An electromagnet keeps a steel string in motion, and this is the former for its coil of 470 turns of 0.25 mm enamelled wire. It fills the 8 mm between a plastic bracket plate and a thin front plate. A steel core 7 mm in diameter passes through it and is glued in; the front plate is glued to its face. Two holes in the bracket plate, 3.5 mm in diameter and centred 12.5 mm from the core's axis, take the coil's leads and must stay open. The coil gives off 0.6 W in normal use and about 1 W at worst, in a room. The shop makes four a year.

The space is fixed at 8 mm long, and the lead holes begin 10.75 mm from the axis. A 21 mm flange just leaves them open, so that is the size.

Winding room is then what counts. Cheeks 0.8 mm thick and a 9 mm tube leave 6.4 by 6 mm, or 38 mm². For 470 turns that is 0.082 mm² each, against about 0.078 mm² for the enamelled wire laid square. The coil fills the former almost to the rim, so neither cheeks nor tube can be much thicker.

The tube's wall is only 0.95 mm over a 7.1 mm bore, which gives the core 0.1 mm for glue. Polycarbonate suits this: it takes glue, keeps its shape at the warmth of a 1 W coil, and can be turned this thin. At four a year, turning from rod needs no mould.

The part in CadQuery (millimetres):

```python
"""Driver bobbin."""

import cadquery as cq

DRIVER_BOBBIN = (21, 9, 8)
CHEEK = 0.8
CORE_D = 7


def bobbin(flange, tube, length, bore, last_cheek=CHEEK):
    return (
        cq.Workplane("XY")
        .circle(flange / 2).extrude(CHEEK)
        .union(cq.Workplane("XY").circle(tube / 2).extrude(length))
        .union(cq.Workplane("XY", origin=(0, 0, length - last_cheek)).circle(flange / 2).extrude(last_cheek))
        .cut(cq.Workplane("XY").circle(bore / 2).extrude(length))
    )


result = bobbin(*DRIVER_BOBBIN, CORE_D + 0.1)
```
